Robot elbow, 200 a year, IP54. Origin on the forearm's roll axis, x forward, z up, mm. The elbow axis runs along y at z −35, between cheeks at y ±57.

- y +52: elbow reducer output, 70 across, twelve M5 and two 4 mm pins on a 56 circle. Inside that wall, M4 for cable clamp (x 0, z −28) and earth lug (−12, −46).
- y −50: trunnion flange 88 x 5, spigot 70, six M3 on 79.
- x 72: roll reducer output, 70 across, twelve M4 on 60. Its 90 case turns from x 92; a 45.3 pulley enters with it. The forearm, 104 across, starts at x 97.
- x 45: motor plate, two M4 at y ±26, z −47. Motor 40 square, 102 long, axis z −56.2.
- x −60: cap, M4 at y ±37, z 27 and −88.
- Top: M6 at x 24, z 56; M5 buffer at x 72, z 49.7.
- Notches 4 wide, each facing one in the neighbour, for the gauge key that sets a joint's zero. To the near cheek (y −): z −35, from x 61 forward, floor at y −51. To the forearm: z 0, from y 49 outward, floor at x 92.

Peaks: elbow 204 N m, roll 56. Tilt at the roll reducer 70 N m at rest.

Two drives meet here at right angles, with a motor and cables inside, so the part is a box with machined seats on five sides. At 200 a year I make it a sand casting in A356 round one core, with 5 mm walls, which thin to 4.2 mm where the underside slopes up to the front.

Strength doesn't set the wall. Twice the resting tilt, 140 N m, over a 100 mm tube 5 mm thick is about 4 MPa. The metal goes under the screws: 8 mm behind the elbow reducer's seat and 10 mm behind the roll reducer's. Twelve M5 screws at 6.5 kN hold 12 × 6.5 kN × 0.15 × 28 mm = 328 N m by friction, against 204.

The body is 110 mm wide, which leaves 2 mm to each cheek. The front wall's 47 mm bore lets the pulley pass with its reducer, and a 92 mm recess clears the turning case by 1 mm all round. The whole rear is open under the cap, so the belt and motor go in from there, and the roll reducer's screws are reached the same way.

The model, in FreeCAD:

```python
"""Elbow housing."""

import math
import FreeCAD as App
import Part
from FreeCAD import Vector

ELBOW_OFFSET = 35
STOCK = 2  # machining stock on castings
DRAFT = 1.5
LEAD = 0.5  # lead-in of seats and spigots
PLAY = 0.04  # of a pilot in its seat
NEAR, FAR = -1, 1  # the two sides of the arm's plane
PITCH = {3: 0.5, 4: 0.7, 5: 0.8, 6: 1, 8: 1.25, 10: 1.5, 12: 1}
CLEAR = {3: 3.4, 4: 4.5, 5: 5.5, 6: 6.6, 8: 9, 10: 11}


class Holes:
    def __init__(self, seats, d, depth, kind="clear", sink=None):
        self.seats, self.d, self.depth, self.kind, self.sink = seats, d, depth, kind, sink


class Bore:
    def __init__(self, at, d, depth, above=0, lead=LEAD):
        self.at, self.d, self.depth, self.above, self.lead = at, d, depth, above, lead


class Notch:
    def __init__(self, at, length, depth):
        self.at, self.length, self.depth = at, length, depth


NOTCH_W = 4


def facing(x, y, z, way, along=(1, 0, 0)):
    way, along = Vector(*way), Vector(*along)
    return App.Placement(Vector(x, y, z), App.Rotation(along, way.cross(along), way, "ZXY"))


def up(z, x=0, y=0):
    return App.Placement(Vector(x, y, z), App.Rotation())


def spin(angle):
    return App.Placement(Vector(0, 0, 0), App.Rotation(Vector(0, 0, 1), angle))


def flank(side, y, x=0, z=0):
    """On the face y from the arm's plane, looking out to that side."""
    return facing(x, side * y, z, (0, side, 0))


def ahead(x, y=0, z=0):
    return facing(x, y, z, (1, 0, 0), (0, 1, 0))


def astern(x, y=0, z=0):
    return facing(x, y, z, (-1, 0, 0), (0, 1, 0))


def circle(at, pcd, count, start=None):
    start = 180 / count if start is None else start
    return [at * spin(start + 360 * k / count) * up(0, pcd / 2) for k in range(count)]


class Unit:
    def __init__(self, out_d, out_l, out_pcd, out_n):
        self.out_d, self.out_l, self.out_pcd, self.out_n = out_d, out_l, out_pcd, out_n


UNIT_J3 = Unit(70, 20, 56, 12)
UNIT_J4 = Unit(70, 20, 60, 12)  # its bearing takes a tilting moment of 187 N m
PIN_SHANK = (4, 6)


class Buffer:
    def __init__(self, stud, stud_l):
        self.stud, self.stud_l = stud, stud_l


LOW_BUFFER = Buffer(5, 7)
HARNESS_W = (42, 30)
CLAMP_OFFSET = 13
FORK_FLOOR = 72
ELBOW_REAR, ELBOW_FRONT, ELBOW_W, ELBOW_WALL = -60, 96, 55, 5
ELBOW_ROWS = [(-62, -103, 49, 54, 54, 30), (-40, -103, 51, 54, 54, 30), (0, -102, 51, 54, 54, 30), (40, -90, 51, 54, 54, 35), (70, -72, 52, 53, 53, 44),
              (98, -52, 52, 52, 52, 51)]
CAP_SCREWS = [(y, z) for y in (-37, 37) for z in (27, -88)]
ELBOW_BOSS_D, ELBOW_WALL_Y, ELBOW_MOUTH_D = 98, 44, 68
TRUNNION_J3 = (88, 5, 79, 40, 55)  # flange, its thickness, screw circle, bore, shoulder
J4_SEAT_X, J4_WALL_X, J4_RECESS, J4_BORE_D = 72, 62, (92, 10), 47
J4_PLATE_X = 45
J4_POSTS = [(-26, -47), (26, -47)]
ELBOW_EARTH, ELBOW_CLAMP_Z = (-12, -46), -HARNESS_W[1] / 2 - CLAMP_OFFSET
ELBOW_BUFFER = up(49.7, 72)
SWIVEL_X = 24
SWIVEL_Z = 56
SWIVEL_TURN = -43
J3_FACE_Y = FORK_FLOOR - UNIT_J3.out_l
SWIVEL = up(SWIVEL_Z, SWIVEL_X) * spin(SWIVEL_TURN)


def output_circle(at, unit):
    return circle(at, unit.out_pcd, unit.out_n)


def dowel_circle(at, unit):
    return circle(at, unit.out_pcd, 2, 90)


def pin_holes(at, unit, depth):
    return Holes(dowel_circle(at, unit), PIN_SHANK[0], depth, "ream")


def buffer_taps(seats, buffer, sink=None):
    return Holes(seats, buffer.stud, buffer.stud_l + 1.5, "tap", sink)


def j3_axis(side, y):
    return flank(side, y, 0, -ELBOW_OFFSET)


J3_WALL = facing(0, ELBOW_WALL_Y, -ELBOW_OFFSET, (0, -1, 0))
ELBOW_NEAR = [Bore(j3_axis(NEAR, ELBOW_W), TRUNNION_J3[0] + 0.5, TRUNNION_J3[1], 1, 0),
              Bore(j3_axis(NEAR, ELBOW_W - TRUNNION_J3[1]), ELBOW_MOUTH_D + 2, 9),
              Bore(J3_WALL, ELBOW_MOUTH_D, 0, STOCK + 1, 0),
              Holes(circle(j3_axis(NEAR, ELBOW_W - TRUNNION_J3[1]), TRUNNION_J3[2], 6), 3, 9, "tap"),
              Notch(j3_axis(NEAR, ELBOW_W) * up(0, 63), 18, 4)]
ELBOW_FAR = [Bore(j3_axis(FAR, ELBOW_W), UNIT_J3.out_d + PLAY, ELBOW_W - J3_FACE_Y, 1),
             Holes(output_circle(j3_axis(FAR, J3_FACE_Y), UNIT_J3), CLEAR[5], J3_FACE_Y - ELBOW_WALL_Y + 1),
             pin_holes(j3_axis(FAR, J3_FACE_Y), UNIT_J3, J3_FACE_Y - ELBOW_WALL_Y + 1),
             Holes([flank(FAR, J3_FACE_Y, x, z) for x, z in (ELBOW_EARTH, (0, ELBOW_CLAMP_Z))], 4, J3_FACE_Y - ELBOW_WALL_Y + 1, "tap")]
J4_NOTCH_R = 51
ELBOW_AHEAD = [Bore(ahead(ELBOW_FRONT), *J4_RECESS, 1),
               Bore(ahead(ELBOW_FRONT - J4_RECESS[1]), UNIT_J4.out_d + PLAY, ELBOW_FRONT - J4_RECESS[1] - J4_SEAT_X),
               Bore(ahead(J4_SEAT_X), J4_BORE_D, J4_SEAT_X - J4_WALL_X + 2, 0, 0),
               Holes(output_circle(ahead(J4_SEAT_X), UNIT_J4), CLEAR[4], J4_SEAT_X - J4_WALL_X + 2),
               Notch(ahead(ELBOW_FRONT, J4_NOTCH_R), 5, 4)]
J4_OUTPUT_SEATS = output_circle(astern(J4_WALL_X), UNIT_J4)
ELBOW_ASTERN = [Holes(J4_OUTPUT_SEATS, 10, 0, sink=(10, STOCK + 1)),
                Holes([astern(J4_PLATE_X, y, z) for y, z in J4_POSTS], 30, 0, sink=(30, STOCK + 1)),
                Holes([astern(ELBOW_REAR, y, z) for y, z in CAP_SCREWS], 4, 8, "tap")]
ELBOW_POST_TAPS = Holes([astern(J4_PLATE_X, y, z) for y, z in J4_POSTS], 4, 10, "tap")
ELBOW_TOP = [Bore(SWIVEL, 30, 0, STOCK + 1, 0), Holes([SWIVEL], 6, 17, "tap"), buffer_taps([ELBOW_BUFFER], LOW_BUFFER, (22, 3))]


def turned(profile, at):
    """Revolves (radius, z) points about the z axis of a place."""
    points = [Vector(r, 0, z) for r, z in profile]
    face = Part.Face(Part.makePolygon(points + points[:1]))
    return face.revolve(Vector(0, 0, 0), Vector(0, 0, 1), 360).transformed(at.toMatrix())


def rod(at, d, z0, z1, draft=0):
    """A round boss or hole, d across at z0, that narrows toward z1 by the draft."""
    return turned([(0, z0), (d / 2, z0), (d / 2 - abs(z1 - z0) * math.tan(math.radians(draft)), z1), (0, z1)], at)


def block(x0, x1, y0, y1, z0, z1):
    return Part.makeBox(x1 - x0, y1 - y0, z1 - z0, Vector(x0, y0, z0))


def pad(at, w, h, r, z0, z1):
    """A rounded rectangle from z0 to z1 of a place."""
    box = block(-w / 2, w / 2, -h / 2, h / 2, z0, z1)
    corners = [e for e in box.Edges if e.BoundBox.ZLength > 1]
    return box.makeFillet(r, corners).transformed(at.toMatrix())


def pilot_drill(holes):
    """Diameter and depth of the hole that is drilled before it is tapped or reamed."""
    under, beyond = (PITCH[holes.d], 2 * PITCH[holes.d]) if holes.kind == "tap" else (0.2, 1)
    return round(holes.d - under, 2), holes.depth + beyond


def hole_profile(holes):
    r, depth = holes.d / 2, holes.depth
    if not depth:
        return [(0, 0), (holes.sink[0] / 2, 0), (holes.sink[0] / 2, holes.sink[1]), (0, holes.sink[1])]
    if holes.sink:
        above = [(r, 0), (holes.sink[0] / 2, 0), (holes.sink[0] / 2, holes.sink[1]), (0, holes.sink[1])]
    else:
        above = [(r, 0.5), (0, 0.5)]
    if holes.kind in ("tap", "ream"):
        core, floor = pilot_drill(holes)[0] / 2, -pilot_drill(holes)[1]
        return [(0, floor), (core, floor), (core, -depth), (r, -depth), *above]
    return [(0, -depth), (r, -depth), *above]


def slot(length, z):
    """A slot face at height z, its first end centred on the z axis."""
    w = NOTCH_W / 2
    return Part.Face(Part.Wire([
        Part.LineSegment(Vector(0, -w, z), Vector(length, -w, z)).toShape(),
        Part.Arc(Vector(length, -w, z), Vector(length + w, 0, z), Vector(length, w, z)).toShape(),
        Part.LineSegment(Vector(length, w, z), Vector(0, w, z)).toShape(),
        Part.Arc(Vector(0, w, z), Vector(-w, 0, z), Vector(0, -w, z)).toShape()]))


def machine(part, *features):
    """Cuts seats, notches and holes into the part."""
    for feature in features:
        if isinstance(feature, Bore):
            r, lead, depth, above = feature.d / 2, feature.lead, feature.depth, feature.above
            wall = [(r, -lead), (r + lead, 0)] if lead else []
            tools = [turned([(0, -depth), (r, -depth), *wall, *([(r + lead, above)] if above or not lead else []), (0, above)], feature.at)]
        elif isinstance(feature, Notch):
            notch = slot(feature.length, STOCK).extrude(Vector(0, 0, -STOCK - feature.depth))
            tools = [notch.transformed(feature.at.toMatrix())]
        else:
            tools = [turned(hole_profile(feature), seat) for seat in feature.seats]
        part = part.cut(tools)
    return part


def faired(rows, count):
    """Rows at even steps, on curves through the given ones that never overshoot."""
    steps = [math.hypot(b[0] - a[0], max(abs(v - u) for u, v in zip(a[1:5], b[1:5]))) for a, b in zip(rows, rows[1:])]
    rates = [[(v - u) / h for u, v in zip(a, b)] for a, b, h in zip(rows, rows[1:], steps)]
    slopes = [rates[0], *([2 * p * q / (p + q) if p * q > 0 else 0 for p, q in zip(a, b)] for a, b in zip(rates, rates[1:])), rates[-1]]
    out = []
    for i in range(count):
        s, k = i * sum(steps) / (count - 1), 0
        while k < len(steps) - 1 and s > steps[k]:
            s, k = s - steps[k], k + 1
        t, h = s / steps[k], steps[k]
        out.append([(1 + 2 * t) * (1 - t) ** 2 * a + t * (1 - t) ** 2 * h * p + t * t * (3 - 2 * t) * b + t * t * (t - 1) * h * q
                    for a, b, p, q in zip(rows[k], rows[k + 1], slopes[k], slopes[k + 1])])
    return out


def limb_section(x, z0, z1, near_w, far_w, r):
    """A rounded rectangle whose top and bottom fall away from the parting at y = 0."""
    lean, edges = math.radians(DRAFT + 0.5), []
    r = min(r, near_w - 0.8, far_w - 0.8, (z1 - z0) / 2 - 1)
    for side, w, (first, last) in ((1, far_w, (z1, z0)), (-1, near_w, (z0, z1))):
        arcs = []
        for z, way in ((first, side), (last, -side)):
            centre = z - way * ((w - r) * math.tan(lean) + r / math.cos(lean))
            arcs.append([Vector(x, side * (w - r + r * math.sin(a)), centre + way * r * math.cos(a)) for a in (lean, math.pi / 4, math.pi / 2)])
        curves = [Part.LineSegment(Vector(x, 0, first), arcs[0][0]), Part.Arc(*arcs[0]), Part.LineSegment(arcs[0][2], arcs[1][2]),
                  Part.Arc(*arcs[1][::-1]), Part.LineSegment(arcs[1][0], Vector(x, 0, last))]
        edges += [curve.toShape() for curve in curves]
    return Part.Wire(edges)


def limb(rows, count):
    """A link lofted along x through its rows."""
    return Part.makeLoft([limb_section(*row) for row in faired(rows, count)], True, False, False, 8)


def hollowed(rows, wall):
    return [(x, z0 + wall, z1 - wall, near_w - wall, far_w - wall, max(r - wall, 3)) for x, z0, z1, near_w, far_w, r in rows]


def elbow_outside():
    part = limb(ELBOW_ROWS, 14)
    for side in (NEAR, FAR):
        part = part.fuse(rod(j3_axis(side, 0), ELBOW_BOSS_D, 30, ELBOW_W + STOCK, draft=DRAFT))
    return part.fuse(rod(SWIVEL, 27, -8, STOCK, draft=15))


def elbow_room():
    room = limb(hollowed([(ELBOW_REAR - 8, *ELBOW_ROWS[0][1:]), *ELBOW_ROWS[1:]], ELBOW_WALL), 14)
    solid = [block(J4_WALL_X - STOCK, 120, -60, 60, -110, 60),
             rod(j3_axis(FAR, 0), UNIT_J3.out_d + 12, ELBOW_WALL_Y - STOCK, ELBOW_W),
             rod(j3_axis(NEAR, 0), TRUNNION_J3[0] + 6, ELBOW_W - TRUNNION_J3[1] - 7, ELBOW_W)]
    for y, z in J4_POSTS:
        solid.append(pad(ahead(0, y * 1.25, z - 4), 28, 21, 6, J4_PLATE_X - STOCK, J4_WALL_X))
    for y, z in CAP_SCREWS:
        solid.append(pad(ahead(0, y * 1.2, z + math.copysign(7, z)), 27, 27, 6, ELBOW_REAR - 9, ELBOW_REAR + 13))
    solid.append(rod(SWIVEL, 16, -16, 0))
    for shape in solid:
        room = room.cut(shape)
    room = room.fuse(rod(j3_axis(NEAR, 0), ELBOW_MOUTH_D - STOCK, 0, ELBOW_W + STOCK))
    for d, x in ((J4_BORE_D, J4_WALL_X - 3), (UNIT_J4.out_d, J4_SEAT_X + STOCK), (J4_RECESS[0], ELBOW_FRONT - J4_RECESS[1] + STOCK)):
        room = room.fuse(rod(ahead(0), d - 2 * STOCK, x, ELBOW_FRONT + 8))
    return room.removeSplitter()


part = elbow_outside().cut(elbow_room())
part = part.common(block(ELBOW_REAR, ELBOW_FRONT, -ELBOW_W, ELBOW_W, -150, 150))
part = machine(part, *ELBOW_NEAR, *ELBOW_FAR, *ELBOW_AHEAD, *ELBOW_ASTERN, ELBOW_POST_TAPS, *ELBOW_TOP)

result = part.removeSplitter()
Part.show(result)
```
